One of two posts in the front frame of a rover's sensor mast. Users clamp camera holders to it at any height and move them often.

Heights from its lower end, mm:
- 0: stands on a 30 × 30 beam; an M8 screw comes up through that beam and reaches 14 into the post.
- 152: the middle of a cross beam, 30 × 30, butts against its inner side. The beam's end has an M8 thread 17 deep on its axis. Two struts from behind brace this beam fore and aft.
- 305: carries a top beam, held like the lower one.

Holders are made for 30 mm faces with 8 mm slots and M5 nuts. Load: about 3 kg on the top beam, shared by two posts, at 1 g sideways and 3 g downwards. Outdoors, dry. Yearly need: 24, left and right from one drawing if possible.

Holders that move freely call for slots along the whole height, so I take 30 × 30 slotted profile in 6063 instead of a tube with rows of holes. It is sawn to 305 mm.

The profile's 6.8 mm core hole is the tapping size for M8. Both ends are tapped 17 mm deep, 3 mm more than the beams' screws reach, with no drilling and no brackets in the way of the holders.

For the cross beam, one 8.5 mm hole crosses the post at 152 mm, with a 14 mm counterbore 9 mm deep on the outer side. The head is sunk, so the outer face stays flat. An M8 × 35 screw then has 21 mm of post under its head and 14 mm in the beam's thread. Turned half round, the same post serves the other side.

The load is small: 15 N a post at about 170 mm above the cross beam is 2.5 N m.

The part in FreeCAD (millimetres):

```python
"""Upright. It lies along x, with its lower end at x = 0 and its outer side towards +z."""

import FreeCAD as App
import Part
from FreeCAD import Vector

DECK_Z = 375
PROFILE, SLOT_W, SLOT_LIP, SLOT_INSIDE, SLOT_DEPTH, SLOT_FLOOR = 30, 8, 2, 16.5, 9, 8.9  # 30 x 30, slot 8
CORE_HOLE, CORNER_HOLE, CORNER_HOLE_AT, PROFILE_R = 6.8, 3.4, 11.4, 2
END_THREAD, JOINT_HOLE, JOINT_BORE = 17, 8.5, 14  # M8 end joints
GANTRY_H = 365
MIDDLE_Z = 557
UPRIGHT_L = GANTRY_H - 2 * PROFILE
X = Vector(1, 0, 0)


def profile_bar(length):
    face, floor = PROFILE / 2, PROFILE / 2 - SLOT_DEPTH
    half = [(SLOT_FLOOR / 2, floor), (SLOT_INSIDE / 2, floor + (SLOT_INSIDE - SLOT_FLOOR) / 2), (SLOT_INSIDE / 2, face - SLOT_LIP), (SLOT_W / 2, face - SLOT_LIP), (SLOT_W / 2, face)]
    body = Part.makeBox(length, PROFILE, PROFILE, Vector(0, -face, -face))
    body = body.makeFillet(PROFILE_R, [e for e in body.Edges if abs(e.CenterOfMass.x - length / 2) < 0.01 and e.BoundBox.XLength > length / 2])

    points = [Vector(0, y, z) for y, z in half + [(-y, z) for y, z in half[::-1]]]
    slot = Part.Face(Part.makePolygon(points + points[:1])).extrude(X * length)
    cuts = [slot.rotated(Vector(0, 0, 0), X, angle) for angle in (0, 90, 180, 270)]
    cuts.append(Part.makeCylinder(CORE_HOLE / 2, length, Vector(0, 0, 0), X))
    for y in (-CORNER_HOLE_AT, CORNER_HOLE_AT):
        for z in (-CORNER_HOLE_AT, CORNER_HOLE_AT):
            cuts.append(Part.makeCylinder(CORNER_HOLE / 2, length, Vector(0, y, z), X))
    for tool in cuts:
        body = body.cut(tool)
    return body


UPRIGHT_JOINTS = (MIDDLE_Z - DECK_Z - PROFILE,)
length = UPRIGHT_L
joints = UPRIGHT_JOINTS
tapped = True

bar = profile_bar(length)
for x in joints:
    bar = bar.cut(Part.makeCylinder(JOINT_HOLE / 2, PROFILE, Vector(x, 0, -PROFILE / 2)))
    bar = bar.cut(Part.makeCylinder(JOINT_BORE / 2, SLOT_DEPTH, Vector(x, 0, PROFILE / 2 - SLOT_DEPTH)))
if tapped:
    for start in (0, length - END_THREAD):
        bar = bar.cut(Part.makeCylinder(4, END_THREAD, Vector(start, 0, 0), X))

result = bar.removeSplitter()
Part.show(result)
```
